A depth sensor looks out through the front of a driverless vehicle. It needs a pane that fills the opening in the skin.

- The opening is 100 x 32 mm with 15 mm corner radii, in a 1.5 mm steel skin. The skin's coat adds 0.07 mm to each face and edge.
- The sensor's frame is glued behind the skin and closes the opening from the back. The pane may rest on it and be held by it.
- The pane may stand up to 1 mm proud of the skin.
- It must pass the sensor's near-infrared light, and look dark from outside.
- It is wiped with water and mild soap, and may be brushed by clothing. It carries no load.
- We need 100 a year.

The pane is a flat shape without holes, so it is cut by laser from sheet. Acrylic takes a clean edge from the laser, and dark grades that pass near-infrared are sold as sheet; the grade has to match the sensor's wavelength. Soap and water don't harm it.

It measures 99.2 x 31.2 mm, 0.4 mm smaller all round than the opening. The coat takes 0.07 mm of that, and the rest allows for the sheet's and the laser's scatter. The corners are 14.6 mm, so the gap stays even.

At 2 mm thick it lies on the sensor's frame. With a coat on both faces the skin is 1.64 mm thick, so the pane stands 0.36 mm proud of it; the program draws the skin bare, which gives 0.5 mm. It is bonded to that frame, which needs no clips or screw holes and leaves the front smooth.

The part in FreeCAD (millimetres):

```python
"""Sensor window."""

import FreeCAD as App
import Part
from FreeCAD import Vector

SKIN = 1.5
PANE_T = 2
INSET_PLAY = 0.4
SENSOR_WINDOW = (100, 32)


def pane(size, r):
    length, width = size[0] - 2 * INSET_PLAY, size[1] - 2 * INSET_PLAY
    part = Part.makeBox(length, width, PANE_T, Vector(-length / 2, -width / 2, -SKIN))
    upright = [e for e in part.Edges if e.BoundBox.ZLength > PANE_T / 2]
    return part.makeFillet(r - INSET_PLAY, upright)


def make_sensor_window():
    return pane(SENSOR_WINDOW, 15)


result = make_sensor_window()
Part.show(result)
```
